Please design the holder for an action camera of up to 60 g on top of a small drone; 2,000 a year.

The camera has two standard fingers, 3 mm thick and 15 mm round, clamped by an M5 bolt across the craft. Users set the tilt by hand and take the camera off often. The bolt should be near y = 37 mm, measured forward from the craft's centre.

The plate underneath offers M2 fixing points at (±10.2, 37.3) and (0, 27.7) mm, and two slots 10 x 2.4 mm, running fore and aft, centred at (±2.8, 36.4) mm. The slots may be filled to half of the plate's 2.5 mm. A battery lies over the rear fixing point, with its underside 2.8 mm above the plate; M2 heads are 1.2 mm high.

In a crash the camera takes 30 N fore and aft, 25 mm above the bolt. Neither camera nor plate should break.

A rigid mount would hand the crash load to the camera and the plate, so this one is TPU and folds. It is injection moulded, with a side core for the bolt hole.

Three prongs, 3 mm thick with 3.2 mm gaps, take the two fingers, and the M5 bolt squeezes them into a friction hinge. The bolt sits 8.3 mm above the plate. The fingers need 7.5 mm, so the gap floors are scooped to a 7.6 mm radius. That leaves 0.7 mm there, the thinnest place. At the prong roots, 30 x 31.3 / (3 x 3 x 10² / 6) = 6 MPa, which bends TPU without tearing it. The foot bends further. Pushed forward, the mount tips over its front edge, 14.6 mm ahead of the rear screw, which then pulls with up to 30 x 33.3 / 14.6 = 68 N. Just behind the prongs, 4.6 mm from that screw, the foot is 18 mm wide and 2 mm thick: 68 x 4.6 / (18 x 2² / 6) = 26 MPa. Pushed back, it tips over the rear edge of the prongs, 5 mm behind the two front screws, which then pull with up to 30 x 33.3 / (2 x 5) = 100 N each. Beside the outer prongs, 2.5 mm from these screws, the foot is 11 mm long and 2 mm thick: 100 x 2.5 / (11 x 2² / 6) = 34 MPa. In both places the TPU folds, but with a strength of 40 MPa or so it holds.

The foot is a 2 mm triangle over the three fixing points. At the rear one a recess 0.7 mm deep brings the screw head to 2.5 mm above the plate, below the battery. Two keys, 1.2 mm deep, sit in the slots and keep the mount straight.

The part in FreeCAD (millimetres):

```python
"""Action camera mount. The origin lies on top of the plate, 37.3 mm forward of the craft's centre; +y is forward."""

import FreeCAD as App
import Part
from FreeCAD import Vector
from math import atan2, cos, degrees, radians, sin, tan

POST_R = 27.7  # y of the rear fixing point, from the craft's centre
M2_CLOSE = 2.2
LEAD_IN = 0.3
TIE_X, TIE_Y, TIE_L, TIE_W = 2.8, 36.4, 10, 2.4
FOOT_T = 2
SPOT_D, SPOT_DEEP = 4, 0.7  # sinks the rear screw's head below the battery
KEY_H, KEY_PLAY = 1.2, 0.05  # keys in the plate's two slots keep the mount straight
PRONG_T, PRONG_GAP, PRONG_R, PRONG_BORE, PRONG_EDGE = 3, 3.2, 5, 5.3, 0.3
MOUNT_X, MOUNT_Y, MOUNT_R, CLAMP_H = 10.2, 37.3, 2.9, 8.3
FINGER_ROOM_R = 7.6  # the floors of the gaps are scooped out for the fingers
FOOT_EDGE = 0.4
MOUNT_CHIN_ANGLE, MOUNT_CHIN_R = 42, 0.5


def edge(point, heading, aside=0.0):
    """A straight edge with that heading, which passes so far to the left of the point."""
    return point[0] - aside * sin(radians(heading)), point[1] + aside * cos(radians(heading)), heading


def meet(a, b):
    """Where two edges cross."""
    run = ((b[0] - a[0]) * sin(radians(b[2])) - (b[1] - a[1]) * cos(radians(b[2]))) / sin(radians(b[2] - a[2]))
    return a[0] + run * cos(radians(a[2])), a[1] + run * sin(radians(a[2]))


def corners(*run):
    """Corners (x, y, radius) of a run of edge, radius, edge, radius, ..., edge."""
    return [(*meet(a, b), radius) for a, radius, b in zip(run[::2], run[1::2], run[2::2])]


def both_sides(half):
    """The right half of an outline, closed by its mirror image."""
    return half + [(-x, y, r) for x, y, r in reversed(half) if abs(x) > 1e-6]


def rounded(points):
    """The face inside corners (x, y, radius)."""
    arcs = []
    for before, (x, y, r), after in zip(points[-1:] + points, points, points[1:] + points[:1]):
        here = Vector(x, y, 0)
        back = (Vector(before[0], before[1], 0) - here).normalize()
        on = (Vector(after[0], after[1], 0) - here).normalize()
        half_angle = back.getAngle(on) / 2
        reach = r / tan(half_angle)
        middle = (back + on).normalize() * (r / sin(half_angle) - r)
        arcs.append((here + back * reach, here + middle, here + on * reach))
    outline = []
    for arc, following in zip(arcs, arcs[1:] + arcs[:1]):
        outline.append(Part.Arc(*arc).toShape())
        outline.append(Part.LineSegment(arc[2], following[0]).toShape())
    return Part.Face(Part.Wire(outline))


MIDDLE = edge((0, 0), 90)


def keys(plan, height=KEY_H):
    """Keys of that plan, standing on z = 0, with a lead-in at the top."""
    key = plan.extrude(Vector(0, 0, height))
    return key.makeChamfer(LEAD_IN, [e for e in key.Edges if e.BoundBox.ZMin > height - 0.01])


def tie_slot_keys(height=KEY_H):
    """For the two tie slots; y is measured from the mount's screws."""
    r = TIE_W / 2 - KEY_PLAY
    straight = (TIE_L - TIE_W) / 2
    y = TIE_Y - MOUNT_Y
    low, high = y - straight, y + straight
    slots = []
    for x in (TIE_X, -TIE_X):
        plan = Part.Face(Part.Wire([
            Part.LineSegment(Vector(x + r, low, 0), Vector(x + r, high, 0)).toShape(),
            Part.Arc(Vector(x + r, high, 0), Vector(x, high + r, 0), Vector(x - r, high, 0)).toShape(),
            Part.LineSegment(Vector(x - r, high, 0), Vector(x - r, low, 0)).toShape(),
            Part.Arc(Vector(x - r, low, 0), Vector(x, low - r, 0), Vector(x + r, low, 0)).toShape(),
        ]))
        slots.append(keys(plan, height))
    return slots


screw, rear = (MOUNT_X, 0), (0, POST_R - MOUNT_Y)
flank = 180 + degrees(atan2(MOUNT_Y - POST_R, MOUNT_X))
foot = rounded(both_sides(corners(
    edge((0, PRONG_R), 0), MOUNT_CHIN_R, edge(screw, -MOUNT_CHIN_ANGLE, MOUNT_R), MOUNT_R,
    edge(screw, flank, MOUNT_R), MOUNT_R, MIDDLE)))
pilots = [key.mirror(Vector(0, 0, 0), Vector(0, 0, 1)) for key in tie_slot_keys()]

side = -PRONG_T / 2
prong = Part.Face(Part.Wire([
    Part.LineSegment(Vector(side, -PRONG_R, CLAMP_H), Vector(side, -PRONG_R, 0)).toShape(),
    Part.LineSegment(Vector(side, -PRONG_R, 0), Vector(side, PRONG_R, 0)).toShape(),
    Part.LineSegment(Vector(side, PRONG_R, 0), Vector(side, PRONG_R, CLAMP_H)).toShape(),
    Part.Arc(Vector(side, PRONG_R, CLAMP_H), Vector(side, 0, CLAMP_H + PRONG_R),
             Vector(side, -PRONG_R, CLAMP_H)).toShape(),
])).extrude(Vector(PRONG_T, 0, 0))
prong = prong.cut(Part.makeCylinder(PRONG_BORE / 2, PRONG_T, Vector(side, 0, CLAMP_H), Vector(1, 0, 0)))
prong = prong.makeChamfer(
    PRONG_EDGE, [e for e in prong.Edges if e.BoundBox.XLength < 0.01 and e.CenterOfMass.z > FOOT_T])

mount = foot.extrude(Vector(0, 0, FOOT_T))
mount = mount.makeChamfer(FOOT_EDGE, [e for e in mount.Edges if e.BoundBox.ZMin > FOOT_T - 0.01])
pitch = PRONG_T + PRONG_GAP
prongs = [prong.translated(Vector(x, 0, 0)) for x in (-pitch, 0, pitch)]
mount = mount.multiFuse(pilots + prongs).removeSplitter()
for x in (PRONG_T / 2, -PRONG_T / 2 - PRONG_GAP):
    mount = mount.cut(Part.makeCylinder(FINGER_ROOM_R, PRONG_GAP, Vector(x, 0, CLAMP_H), Vector(1, 0, 0)))
for x, y in (screw, (-MOUNT_X, 0), rear):
    mount = mount.cut(Part.makeCylinder(M2_CLOSE / 2, 3 * FOOT_T, Vector(x, y, -FOOT_T)))
mount = mount.cut(Part.makeCylinder(SPOT_D / 2, 2 * SPOT_DEEP, Vector(*rear, FOOT_T - SPOT_DEEP)))

result = mount.removeSplitter()
Part.show(result)
```
